- If a washer's heavy side-hung door sags with wear, this piece must lift its free edge as it shuts, before a safety switch's tongue enters its slot.
- Datum: turntable's axis, x right, y to the rear, z from the floor.
- It stands on the sill, z 474, at the right-hand end, in front of the tank's raised edge at y -75. The tank's outside is at x 470.
- Door's underside: z 516 when hung correctly. Its hinges are tacked with the door shut and shimmed on this piece. The rear end of its free side stops at y -33 when shut and arrives from the front. The skin is 2.5 mm thick at x 467.5 to 470, with a flat ledge inside it.
- A skirt under the door reaches out to x 457.
- The tongue enters over the last 24 mm of the door edge's travel.
- Load: half of a door of about 55 kg, 270 N.
- Detergent drips, 80 °C. Make 150 a year.

This is a small ramp with a flat top, laser-cut in profile from 10 mm S235, so the working shape needs no machining.

It is 41.8 mm high, which leaves 0.2 mm under a door that hangs correctly. A welded cabinet would not hold that gap by its sizes alone, so a 0.2 mm shim sets it when the hinges are tacked. Such a door does not drag, and one that drops further is carried.

The front 20 mm slope down by 5 mm, so a door that has sagged by up to 5 mm still rides up. At 1 in 4, 270 N of weight asks for about 68 N of push, plus friction. The door's edge reaches the flat top at y -85, 52 mm before it is shut. The tongue enters only in the last 24 mm, so the door is at its height by then.

The 10 mm thickness supports the skin's edge and 7.5 mm of the ledge beside it, where the skin alone would bear on 2.5 mm. It also leaves 3 mm to the skirt.

It is coated after welding.

The model, in build123d:

```python
"""Door rest.

The origin is its rear bottom corner on the tank's outside, at x 470, y -75, z 474 from the brief's datum. The axes run the same way.
"""

from build123d import *

SILL_Z = 474
DOOR_Z = 516
REST_GAP = 0.2
DOOR_REST, REST_RAMP = (30, DOOR_Z - SILL_Z - REST_GAP, 10), (20, 5)  # a door that has sagged rides up the ramp before its tongue meets the switch


def prism(corners, height, plane=Plane.XY, radii=(), mode=Mode.ADD):
    """Extrudes an outline; radii pairs some of its corners with their fillets."""
    with BuildSketch(plane) as outline:
        Polygon(*corners, align=None)
        for corner, radius in radii:
            fillet(outline.vertices().sort_by_distance((*corner, 0))[0], radius)
    extrude(outline.sketch, height, dir=plane.z_dir, mode=mode)


length, height, thickness = DOOR_REST
with BuildPart() as rest:
    prism([(-length, 0), (0, 0), (0, height), (REST_RAMP[0] - length, height), (-length, height - REST_RAMP[1])], thickness, Plane.YZ.offset(-thickness))

result = rest.part
```
